A sliding sleeve on a hose socket needs a stop at the front, fitted by hand after the sleeve is on. The barrel is 11.92 mm in diameter and has a round-bottomed groove, 1.1 mm wide and 11.0 mm across its root, centred 1.7 mm behind the mouth. The sleeve comes from behind with a conical recess, 12 mm opening to 13 mm at 60° to the axis, and must stop against this piece. Springs of up to 11 N throw it forward each time a user lets go. The stop has to pass over the barrel's nose without staying open, and it sits in the open, in damp workshop air. The yearly number is 40,000.

I use one open turn of 1 mm stainless spring wire, 12 mm across its centreline. Round wire fits the round groove and stands about half a millimetre proud, enough for the sleeve's cone to meet. That cone bears on the wire from outside and behind, so each blow presses the ring into the groove.

To pass the nose, the ring's inside must open from 11.0 to 11.92 mm. Averaged round the turn this bends the wire's surface by about 0.6%, which soft wire would keep as a set. Hard 301 wire can spring back, though the first rings should be checked for set opposite the gap.

The gap is 17°, about 1.8 mm at the wire's centre. The ring is coiled and cut, wound slightly tighter than its groove so that it grips, and pushed on over a cone.

CAD program (FreeCAD, mm):

```python
"""Retaining ring."""

import FreeCAD as App
import Part
from FreeCAD import Vector

RING_R = 6
RING_WIRE = 1
RING_GAP = 17

circle = Part.makeCircle(RING_WIRE / 2, Vector(RING_R, 0, 0), Vector(0, -1, 0))
profile = Part.Face(Part.Wire([circle]))

ring = profile.revolve(Vector(0, 0, 0), Vector(0, 0, 1), 360 - RING_GAP)
ring.rotate(Vector(0, 0, 0), Vector(0, 0, 1), RING_GAP / 2)

result = ring
Part.show(result)
```
